Right half of the buggy's front gearbox. From the seam x runs outward; (y, z) are back from the front axle and up from the ground.

- Bushes 5 x 10 x 4, inner faces at x 9.7: differential (0, 42.5), layshaft (19.3, 50.3). Their wheels reach radii 14.8 and 7.6. A drive cup turns at x 15.4.
- M3 bolts across the seam: (7.8, 59.5), (29, 42), (-19.5, 44.5).
- Left half's 2.6 mm sockets: (28.5, 58.5), round; (-24.5, 31), a slot 3.4 long on the line of the two.
- Chassis: z 25, but 27.5 ahead of y -8.5; screws from below at x 8.2, y -17 and 14.
- Brace at y -28: screw x 8.5, z 35.5.
- Shock tower at y -5: screw x 16, z 55.5; 160 N up at y -18.
- Arm's 3 mm pin: x 18, z 29, behind y 12; 90 N.
- Motor guard's tip: x 12.5 to 16, y 26, underside z 61.4.
- Grease plug, 6.5 square, above the layshaft.
- Chassis, brace and tower screws: 2.9 mm tapping; those from below have their heads flush at z 22.5.

Grit outside, grease inside. 20,000 yearly.

Nearly everything bolts to this shell, so it is moulded in glass-filled nylon, PA6-GF30, with 1.8 mm walls. It is hollow toward the seam and leaves the mould that way; slides core the holes that run up or fore and aft.

- Each bush is pressed from inside into a 9.97 mm seat, against a shoulder that keeps it from walking out. The 14 mm boss ends at x 15.2, just clear of the cup.
- Two tapered pegs enter the left half's sockets and line up the bearings. The bolts pass through 6 mm posts, with shallow seats for their nuts.
- The tower's screw sits in a block 6.5 x 6.2 mm at its root. The shock's lever twists it; a drop must test that.
- The pin's lug is 4 mm thick and sees at most about 18 MPa.
- The grease opening breaks through the seam edge, so it needs no slide.
- A notched ledge holds the motor guard's tip sideways.

The model, in FreeCAD:

```python
"""Gearbox right."""

from math import cos, radians, sin, tan

import FreeCAD as App
import Part
from FreeCAD import Vector

DRAFT = 1
PILOT = 2.3
CLEAR = 3.2
PIN_HOLE = 3.2
TYRE_R = 42.5
AXLE_Z = TYRE_R
BUSH = (5, 10, 4)  # sintered bush of model size 1050: bore, outside, length
BUSH_SEAT = 9.97
SPOT_FACE = 0.6
FLOOR_Z = 22.5
FLOOR_TOP = 25
LAP_END = -8.5
LAP_TOP = 27.5
BRACE_Y = -28
BRACE_SCREW = (8.5, 35.5)
BOX_X, BOX_WALL, BOX_TOP, BOX_REAR, PLATE_T = 11.5, 1.8, 62.5, 32.5, 2
BOX_DRAFT = 0.6
COARSE = 0.8
LAY_N = 17
DIFF_N = 35
LAY_ANGLE = 22


def polar(r, angle, centre=(0, 0)):
    return centre[0] + r * cos(radians(angle)), centre[1] + r * sin(radians(angle))


DIFF = (0, AXLE_Z)
LAY = polar(COARSE * (DIFF_N + LAY_N) / 2, LAY_ANGLE, DIFF)
PLATE_BOLTS = [(7.8, 59.5), (29, 42)]
NOSE_BOLT = (-19.5, 44.5)
NUT_SEAT = 6.8
FOOT_X, TONGUE_SCREW, FOOT_SCREW = 8.2, (-17, 13), (14, 9.5)  # countersunk from below: y, length
BOX_PEGS, GREASE_Y, GREASE_HOLE = [(28.5, 58.5), (-24.5, 31)], 22, 6.5
LEDGE_Y, GUARD_NOTCH = (23.5, 28.5), (12.3, 16.2, 61.2)  # takes the motor guard's tip: x of its cheeks, z of its floor
BOX_BUSH = BOX_X - BOX_WALL  # inner face of the bushes
FRONT_PIN = (18, 29)
PIN_LUG = 12  # behind the front arm
FRONT_TOWER_Y = -7
TOWER_SCREW = (16, 55.5)
TOWER_T = 4

X, Y, Z = Vector(1, 0, 0), Vector(0, 1, 0), Vector(0, 0, 1)


def outline(points, x=0, inset=0):
    """A wire through (y, z) points; a third number rounds that corner.

    The points run counterclockwise seen from +x; inset moves the wire inward.
    """
    vertices = [Vector(x, p[0], p[1]) for p in points]
    corners = []
    for i, p in enumerate(points):
        vertex = vertices[i]
        before = (vertex - vertices[i - 1]).normalize()
        after = (vertices[(i + 1) % len(points)] - vertex).normalize()
        vertex = vertex + X.cross(before + after) * (inset / (1 + before.dot(after)))
        r = p[2] if len(p) > 2 else 0
        if before.cross(after).x > 0:
            r = max(r - inset, 0)
        else:
            r = r + inset
        if r:
            half = before.getAngle(after) / 2
            reach = r * tan(half)
            middle = vertex + (after - before).normalize() * (r / cos(half) - r)
            corners.append([vertex - before * reach, middle, vertex + after * reach])
        else:
            corners.append([vertex])

    edges = []
    start = corners[-1][-1]
    for corner in corners:
        edges.append(Part.makeLine(start, corner[0]))
        if len(corner) == 3:
            edges.append(Part.Arc(*corner).toShape())
        start = corner[-1]
    return Part.Wire(edges)


def prism(points, x, height, draft, inset=0):
    """An outline raised from a side plane, narrowing by the draft."""
    narrowing = abs(height) * tan(radians(draft))
    base = outline(points, x, inset)
    top = outline(points, x + height, inset + narrowing)
    return Part.makeLoft([base, top], True, True)


def pad(x, y0, y1, z0, z1, height, r=0, draft=DRAFT):
    """A block standing on a side plane, narrowing by the draft."""
    return prism([(y0, z0, r), (y1, z0, r), (y1, z1, r), (y0, z1, r)], x, height, draft)


def boss(x, at, d, height, draft=DRAFT):
    """A round tapered boss on a side plane."""
    tip = d / 2 - abs(height) * tan(radians(draft))
    return Part.makeCone(d / 2, tip, abs(height), Vector(x, *at), Vector(height, 0, 0))


def bore(start, axis, d, depth):
    return Part.makeCylinder(d / 2, depth, Vector(*start), axis)


BOX_OUTLINE = [(BRACE_Y, LAP_TOP), (LAP_END + 0.2, LAP_TOP), (LAP_END + 0.2, FLOOR_TOP), (18, FLOOR_TOP), (18.5, 38, 2), (BOX_REAR, 38, 3.5), (BOX_REAR, BOX_TOP, 4), (-15, BOX_TOP, 12), (BRACE_Y, 44, 8)]

# Hollow toward the seam at x = 0
part = prism([(BRACE_Y, FLOOR_TOP)] + BOX_OUTLINE[3:], 0, BOX_X, BOX_DRAFT)

# Step over the lap, its walls drafted like the rest of the shell
flare = (BOX_X + 1) * tan(radians(BOX_DRAFT))
part = part.cut(pad(BOX_X + 1, BRACE_Y - 5, LAP_END + 0.2 + flare, FLOOR_TOP - 5, LAP_TOP + flare, -(BOX_X + 2), draft=BOX_DRAFT))

part = part.cut(prism(BOX_OUTLINE, 0, BOX_BUSH, BOX_DRAFT, inset=BOX_WALL))

wall = BOX_X - 0.2
for at in (DIFF, LAY):
    end = BOX_BUSH + BUSH[2] + 1.5
    part = part.fuse(boss(wall, at, 14, end - wall))
    part = part.cut(bore((0, *at), X, BUSH_SEAT, BOX_BUSH + BUSH[2]))
    part = part.cut(bore((0, *at), X, 6.5, end + PLATE_T))

for at in PLATE_BOLTS + [NOSE_BOLT]:
    part = part.fuse(boss(BOX_BUSH, at, 6, -BOX_BUSH, draft=0.6))
    part = part.cut(boss(0, at, CLEAR, 20, draft=-0.6))
    part = part.cut(bore((BOX_X - SPOT_FACE, *at), X, NUT_SEAT, 1))

# two tapered pegs line the halves up
for at in BOX_PEGS:
    part = part.fuse(boss(BOX_BUSH, at, 5.4, -BOX_BUSH, draft=0.6))
    part = part.fuse(boss(0, at, 2.5, -2.5, draft=2))

for (y, length), foot in ((TONGUE_SCREW, LAP_TOP), (FOOT_SCREW, FLOOR_TOP)):
    part = part.fuse(pad(BOX_BUSH, y - 2.8, y + 2.8, foot + 1, FLOOR_Z + length + 1.5, -4.3))
    part = part.cut(bore((FOOT_X, y, FLOOR_Z), Z, PILOT, length + 0.7))

x, z = BRACE_SCREW
part = part.fuse(pad(BOX_BUSH, BRACE_Y + 1, BRACE_Y + 9.5, z - 2.9, z + 2.6, -4))
part = part.cut(bore((x, BRACE_Y, z), Y, PILOT, 8.5))

x, z = TOWER_SCREW
y = FRONT_TOWER_Y + TOWER_T / 2
part = part.fuse(pad(wall, y, y + 6.5, z - 3.1, z + 3.1, 8, r=1, draft=0.6))
part = part.cut(bore((x, y - 1, z), Y, PILOT, 8))

x, z = FRONT_PIN
part = part.fuse(pad(wall, PIN_LUG, PIN_LUG + 4, z - 3.5, z + 3.5, 10.2, r=1, draft=0.6))
part = part.cut(bore((x, PIN_LUG - 1, z), Y, PIN_HOLE, 6))

part = part.cut(pad(0, GREASE_Y - GREASE_HOLE / 2, GREASE_Y + GREASE_HOLE / 2, BOX_TOP - BOX_WALL - 0.3, BOX_TOP + 1, GREASE_HOLE))
part = part.fuse(pad(wall, *LEDGE_Y, BOX_TOP - 3.2, BOX_TOP - 0.15, 6.5, r=0.5, draft=0.6))

# Keeps the motor guard from turning on its screw, and bears its tip under a knock
x0, x1, z0 = GUARD_NOTCH
z1 = BOX_TOP + 1
length = LEDGE_Y[1] - BRACE_Y
flare = length * tan(radians(0.6))
guard_notch = Part.makeWedge(
    x0 - flare, BRACE_Y, z0 - flare, z0, x0,
    x1 + flare, LEDGE_Y[1], z1 + flare, z1, x1,
)
part = part.cut(guard_notch)

y, z = PLATE_BOLTS[1]
part = part.cut(pad(BOX_X - SPOT_FACE, y, BOX_REAR + 1, z - 5, z + NUT_SEAT / 2, 1, draft=0))  # the rear nut's seat runs out at the corner

result = part.removeSplitter()
Part.show(result)
```
